- Covers the bare rim of a stainless food pan along the front of its left side, where guests reach in.
- The rim is flat and 0.8 mm thick.
- A robot's hand grips the same side. Its tip begins 140.7 mm behind the pan's front edge.
- At the front corner the trim meets a strip of the same section that runs along the pan's front.
- A sensor box hangs under the rim near that corner, 6.5 mm in from the edge.
- It must survive hot water, detergent and daily handling, with no sharp edges.
- One per robot, 150 a year.

A thin steel rim is unpleasant to touch, so the trim wraps it above, below and outside. PVC edge profile resists detergent and only needs sawing to length.

The section has a 1.1 mm slot, 5 mm deep, that takes the rim. That depth gives the adhesive some area and still stops 1.5 mm short of the sensor box. A slot no wider than the rim is thick would jam or wipe the adhesive off, so this one is 0.3 mm wider, half of it upward and half downward, which leaves 0.15 mm for adhesive on each face. Outside, the profile stands 3 mm proud of the rim, with 1 mm chamfers on all four corners. The one at the bottom on the pan's side is out of sight, but fingers that curl under the rim can reach it, and without the chamfer they would meet a sharp edge. It rises only 2 mm above the rim, so it hardly gets in the way of a hand or a dish, and reaches 7 mm down.

It covers 138 mm of the side and ends 2.7 mm before the hand. The front end is mitred at 45°, so it closes the corner with the front strip. That strip's designer is asked for the same 1.1 mm slot and the same 1 mm chamfer at the bottom on the pan's side, or the two won't match there. The rear end is cut square. Both cuts are drawn with sharp edges: round the rear end, and upright at the pan's front corner, where guests reach in. The rear end's outer edges must be filed to a 1 mm chamfer before the trim is bonded on, and the upright edge likewise once both strips are in place.

The part in FreeCAD (millimetres):

```python
"""Left trim. Z runs forward from its square rear end, and the pan's front edge is at Z = 138; X points out of the pan and Y up.
The top edge of the rim lies on the Z axis."""

import FreeCAD as App
import Part
from FreeCAD import Vector

PAN_T = 0.8
TRIM_IN = 5
TRIM_OUT = 3
TRIM_UP = 2
TRIM_DOWN = 7
TRIM_SIDE = 138
TRIM_GLUE = 0.15  # room for adhesive on each face of the rim
TRIM_SECTION = [(-TRIM_IN, TRIM_GLUE), (-TRIM_IN, TRIM_UP - 1), (1 - TRIM_IN, TRIM_UP), (TRIM_OUT - 1, TRIM_UP), (TRIM_OUT, TRIM_UP - 1),
                (TRIM_OUT, 1 - TRIM_DOWN), (TRIM_OUT - 1, -TRIM_DOWN), (1 - TRIM_IN, -TRIM_DOWN), (-TRIM_IN, 1 - TRIM_DOWN),
                (-TRIM_IN, -PAN_T - TRIM_GLUE), (0, -PAN_T - TRIM_GLUE), (0, TRIM_GLUE)]
length = TRIM_SIDE

points = [Vector(x, y, 0) for x, y in TRIM_SECTION]
section = Part.Face(Part.makePolygon(points + points[:1]))
strip = section.extrude(Vector(0, 0, length + TRIM_OUT))

# 45 degree mitre at the front end, through the pan's front edge
x0, x1, y0 = -TRIM_IN - 1, TRIM_OUT + 1, -TRIM_DOWN - 1
corner = Part.Face(Part.makePolygon([
    Vector(x0, y0, length + x0),
    Vector(x1, y0, length + x1),
    Vector(x0, y0, length + x1),
    Vector(x0, y0, length + x0),
]))
strip = strip.cut(corner.extrude(Vector(0, TRIM_UP + TRIM_DOWN + 2, 0)))

result = strip
Part.show(result)
```
